Our linear axis has four round recesses where a motor can be fitted. Each one left unused needs a closure against fingers and dropped screws, and a customer who adds a motor later must be able to take it out with a small screwdriver and use it again.

Datum is the recess's floor. The recess is 27 mm across and 3.5 mm deep. For the first 0.8 mm above the floor it widens to 28 mm. The floor itself is only a ring, open inside 22 mm in some recesses and 24.6 mm in others, with a turning pulley that stays 2.5 mm below it. Nothing may stand out of the recess. There is no load but a thumb's push. Dry indoor use, 12,000 a year.

Reuse decides the material: polypropylene stands repeated bending, and a moulded cap can carry its own snaps.

The disc is 26.8 mm across and 0.9 mm thick; the cap is 3.4 mm high and stays 0.1 mm below the face. Three tabs, 3 mm wide and 0.6 thick, end in barbs 27.5 mm across that spring into the wider groove. Each must give 0.25 mm on an arm of about 2 mm, so the strain is 1.5 x 0.6 x 0.25 / 2.05² = 5.4%. That is high, and repeated use is to be tested. The barbs' backs slope, so the cap comes out when prised.

A notch, 3.5 x 1.5 mm, takes the screwdriver, with one tab opposite it. Six small feet on a 25 mm circle rest on the floor and stop a thumb from pushing the disc in.

The part in FreeCAD (millimetres):

```python
"""Pulley cap. z = 0 stands on the recess's floor; the notch points along +y."""

import math
import FreeCAD as App
import Part
from FreeCAD import Vector

DRAFT = 1
EDGE_R = 0.4
CAP_D = 26.8
CAP_H, CAP_T = 3.4, 0.9
TABS, TAB_W, TAB_T = 3, 3, 0.6  # snap tabs, one opposite the notch; each gives 0.25 on an arm of 2
BARB_D, BARB_Z = 27.5, (0.4, 0.5, 0.9)  # both edges of its crest, and the end of its release ramp
FEET, FOOT_D, FOOT_CIRCLE, CAP_ROOT_R = 6, 1.2, 25, 0.25
NOTCH_W, NOTCH_DEEP = 3.5, 1.5
ORIGIN, Z_AXIS = Vector(0, 0, 0), Vector(0, 0, 1)


def lean(height):
    """What a moulded wall of that height leans by."""
    return height * math.tan(math.radians(DRAFT))


def tab_lanes(start, height):
    """Strips as wide as the cap's tabs, outward from that radius."""
    lane = Part.makeBox(CAP_D, TAB_W, height, Vector(start, -TAB_W / 2, 0))
    return [lane.rotated(ORIGIN, Z_AXIS, -90 + i * 360 / TABS) for i in range(TABS)]


r, under = CAP_D / 2, CAP_H - CAP_T
lead, crest, release = BARB_Z

profile = [(r - TAB_T + lean(under), 0), (r, 0), (BARB_D / 2, lead), (BARB_D / 2, crest), (r, release), (r, under), (r - TAB_T, under)]
outline = Part.makePolygon([Vector(x, 0, z) for x, z in profile + profile[:1]])
ring = Part.Face(outline).revolve(ORIGIN, Z_AXIS, 360)
tabs = [ring.common(lane) for lane in tab_lanes(r / 2, under)]

foot = Part.makeCone(FOOT_D / 2 - lean(under), FOOT_D / 2, under, Vector(FOOT_CIRCLE / 2, 0, 0))
feet = [foot.rotated(ORIGIN, Z_AXIS, i * 360 / FEET) for i in range(FEET)]

cap = Part.makeCone(r, r - lean(CAP_T), CAP_T, Vector(0, 0, under))
cap = cap.multiFuse(tabs + feet).removeSplitter()

roots = [e for e in cap.Edges if isinstance(e.Curve, Part.Circle) and abs(e.CenterOfMass.z - under) < 0.01]
cap = cap.makeFillet(CAP_ROOT_R, [e for e in roots if e.Curve.Radius < r - TAB_T / 2])

notch = Part.makeBox(NOTCH_W, 2 * NOTCH_DEEP, CAP_H, Vector(-NOTCH_W / 2, r - NOTCH_DEEP, 0))
notch = notch.makeFillet(EDGE_R, [e for e in notch.Edges if abs(e.CenterOfMass.z - CAP_H / 2) < 0.01])

result = cap.cut(notch)
Part.show(result)
```
